Ten a year, five side by side in each robot. Together they form the curved, movable back wall along which a flywheel throws a 241 mm ball.

Datum is the flywheel's axis; angles count from straight ahead, upward and over to the rear. The ball's running surface lies at 266 mm radius and must reach from 160° to 207°. Two M5 tie rods cross the set at 274 mm radius, at 162.2° and 165.3°. A 12 mm round bar crosses it at 291 mm radius and 208°. Spacers on rods and bar hold each piece upright.

The 0.27 kg ball follows the curve at 12.5 m/s and so pushes outward with about 270 N, at worst on a single piece. The flywheel is 102 mm across and squeezes the ball against the curve by 51 + 241 - 266 = 26 mm, which adds to that push. The whole set swings with the aim, so it should be light.

The ball needs a smooth curve, not a closed surface, so each piece is a narrow arc standing on edge. It is cut by laser from 3 mm 6061 sheet. The ball runs on the cut edge, so the edges are deburred; it needs no other work.

The arc runs from 266 to 282 mm radius, 16 mm deep. Between tie rods and bar it spans about 200 mm. With the whole 270 N in the middle, the bending is 270 x 200/4 = 13,500 N·mm. On a section of 3 x 16²/6 = 128 mm³ that gives 105 MPa, well under the alloy's 276. The squeeze comes on top. One piece reaches 276 MPa at 276 x 128 x 4/200 = about 700 N, which leaves some 430 N for it. The force that squeezes a ball by 26 mm is still to be measured.

The bar lies outside the arc, so a 14 mm wide strap leads out to a 22 mm eye. Its hole is 12.2 mm, which slips over the bar and leaves 4.9 mm of metal round it. The tie rods' holes are 5.2 mm. The arc's corners are rounded to 2 mm.

The part in CadQuery (millimetres):

```python
"""Hood rib."""

import math
import cadquery as cq


def polar(centre, radius, angle):
    """The place at a radius and an angle from a centre."""
    return (centre[0] + radius * math.cos(math.radians(angle)), centre[1] + radius * math.sin(math.radians(angle)))


def heading(a, b):
    return math.degrees(math.atan2(b[1] - a[1], b[0] - a[0]))


def around(centre, radius, angles):
    return [polar(centre, radius, angle) for angle in angles]


HOLE = 5.2
SHEET = 3
FLYWHEEL = (25, 712)
RIB_IN = 266
RIB_OUT = 282
TIE_R = 274
HOOD_RIB = (160, 207)
HOOD_TIES = around(FLYWHEEL, TIE_R, (162.2, 165.3))
TAIL_R = 291
TAIL_ANGLE = 208
TAIL_EAR = 22
TAIL_BORE = 12.2
TAIL = polar(FLYWHEEL, TAIL_R, TAIL_ANGLE)


def about(datum):
    """A workplane for places measured in the whole robot's side view, such as FLYWHEEL; it puts the datum at the part's origin."""
    return cq.Workplane("XY", origin=(-datum[0], -datum[1], 0))


def discs(centres, diameter):
    return about(FLYWHEEL).pushPoints(centres).circle(diameter / 2).extrude(SHEET)


def bar(a, b, width):
    """A round-ended bar from one centre to the other."""
    middle = ((a[0] + b[0]) / 2, (a[1] + b[1]) / 2)
    return (
        about(FLYWHEEL)
        .pushPoints([middle])
        .slot2D(math.dist(a, b) + width, width, heading(a, b))
        .extrude(SHEET)
    )


def sector(centre, inner, outer, start, end, radius):
    """Part of a ring with rounded corners."""
    angles = (start, (start + end) / 2, end)
    low, high = around(centre, inner, angles), around(centre, outer, angles)
    return (
        about(FLYWHEEL)
        .moveTo(*low[0])
        .lineTo(*high[0])
        .threePointArc(high[1], high[2])
        .lineTo(*low[2])
        .threePointArc(low[1], low[0])
        .close()
        .extrude(SHEET)
        .edges("|Z")
        .fillet(radius)
    )


def make_hood_rib():
    return (
        sector(FLYWHEEL, RIB_IN, RIB_OUT, *HOOD_RIB, radius=2)
        .union(bar(polar(FLYWHEEL, TIE_R + 1, TAIL_ANGLE - 4), TAIL, 14))
        .union(discs([TAIL], TAIL_EAR))
        .cut(discs([TAIL], TAIL_BORE))
        .cut(discs(HOOD_TIES, HOLE))
    )


result = make_hood_rib()
```
